Four screws hold the white rear shell of a home robot, and each sits at the bottom of a visible well. We need one cap that hides any of them: 80,000 a year.

Each well is round, 8.0 mm across at its floor and opening by 0.6° a side toward the surface. The floor is a shoulder round a hole of about 6.5 mm, 5.6 mm below the shell's surface measured along the well. The shell is curved, and its surface is tilted from square to the well by about 36° at all four.

The cap should look flush, stay in when the robot is lifted or wiped, and come out for service without a special tool or a scratched shell. It must survive being refitted.

The four tilts agree within a degree, so a single cap with its top cut at 36° fits all four wells when turned to suit.

It is moulded in TPE, soft enough to squeeze in and not mark the shell. The plug is 8.2 mm across at its bottom and narrows slightly upward, while the well does the opposite. The grip is therefore tightest at the shoulder, about 0.2 mm on the diameter. The well's slope turns only about 1% of the squeeze into a push outward, far less than the friction of TPE on the shell, so the cap does not creep out. A 0.4 mm chamfer starts it into the well.

A hollow of 4.4 mm leaves a wall of about 1.8 mm that can give way, and a skin of 1.2 mm under the slanted top. At 5.5 mm on its axis the cap lands on the shoulder with its top 0.1 mm under the shell's surface, so it looks flush.

A notch 2.6 mm wide at the edge lets the cap out. A shallow one, 0.9 mm in, would not do its work: that is too little for a nail, and its wall is straight, so a blade would find nothing to get under and would have to stab the cap and lever on the shell. The notch therefore reaches 2.4 mm in from the edge, and so far down that it opens into the hollow, with a gap 1.7 mm high under the skin. A bent paper clip, of wire about 1 mm thick, hooks under the skin there and draws the cap straight out. Seen along the well, only a slit of 0.6 mm is open toward the screw.

The part in CadQuery (millimetres):

```python
"""Screw cap."""

import math
import cadquery as cq

draft = 0.6
cap_d = 8
cap_h = 5.5
cap_slant = 36
slope = math.tan(math.radians(draft))


def boss(d, root, tip):
    """Drafted round post, d across at its tip."""
    height = tip - root
    return cq.Workplane(obj=cq.Solid.makeCone(d / 2 + height * slope, d / 2, height, cq.Vector(0, 0, root)))


slant = math.radians(cap_slant)
top = cq.Plane(origin=(0, 0, 0), xDir=(1, 0, 0), normal=(0, math.sin(slant), math.cos(slant)))

hollow = boss(cap_d - 3.6, -cap_h, 3).cut(
    cq.Workplane(top).workplane(offset=-1.2).rect(20, 20).extrude(10)
)

# opens into the hollow, so that a bent paper clip hooks under the skin
slot = (
    cq.Workplane(cq.Plane(origin=(0, -cap_d / 2, 4), xDir=(1, 0, 0), normal=(0, 0, -1)))
    .rect(2.6, 4.8)
    .extrude(6, taper=draft)
)

result = (
    boss(cap_d, -cap_h, 3)
    .faces("<Z")
    .edges()
    .chamfer(0.4)
    .cut(cq.Workplane(top).rect(20, 20).extrude(10))
    .cut(slot)
    .cut(hollow)
)
```
